- A pair of rods carries a camera lens's focus and zoom motors in front of the camera platform.
- The motors' clamps are made for 15 mm rods.
- Datum: the middle of the platform beam, which is 60 mm wide with 15.1 mm holes through it. An M5 set screw presses on the rod there.
- Clamps sit 204 to 222 mm ahead of the datum (focus, 0.65 kg) and 146 to 166 mm ahead (zoom, 0.4 kg), one on each rod.
- A 10 mm bridge ties both rods, its middle 236 mm ahead.
- The gears must stay in mesh while the head moves.
- 40 a year.

The clamps fix the diameter at 15 mm, so what remains is length and stiffness. The rod is 290 mm long: it starts 40 mm behind the beam's middle, 10 mm past its back face, and ends 250 mm ahead, 9 mm past the bridge.

The focus motor's 6.4 N hangs 183 mm from the beam's front face. A solid steel rod sags there by 6.4 × 183³ / (3 × 193,000 × 2,485) = 0.03 mm, too little to disturb a gear mesh. Aluminium would sag nearly three times as much.

Bright stainless 303 bar comes at size with a smooth surface, so the rod is only sawn to length and its ends deburred: a saw's burr would catch in the 15.1 mm holes and cut fingers. It has no flats or holes: the set screws bear on the round, and the motors can be clamped anywhere along it.

The part in OpenSCAD (millimetres):

```openscad
// Lens rod, along z, with its front end at z = 0. ROD_Y counts from the beam's middle, negative ahead of it.

$fn = 96;

ROD_D = 15;
ROD_Y = [-250, 40];

cylinder(d = ROD_D, h = ROD_Y[1] - ROD_Y[0]);
```
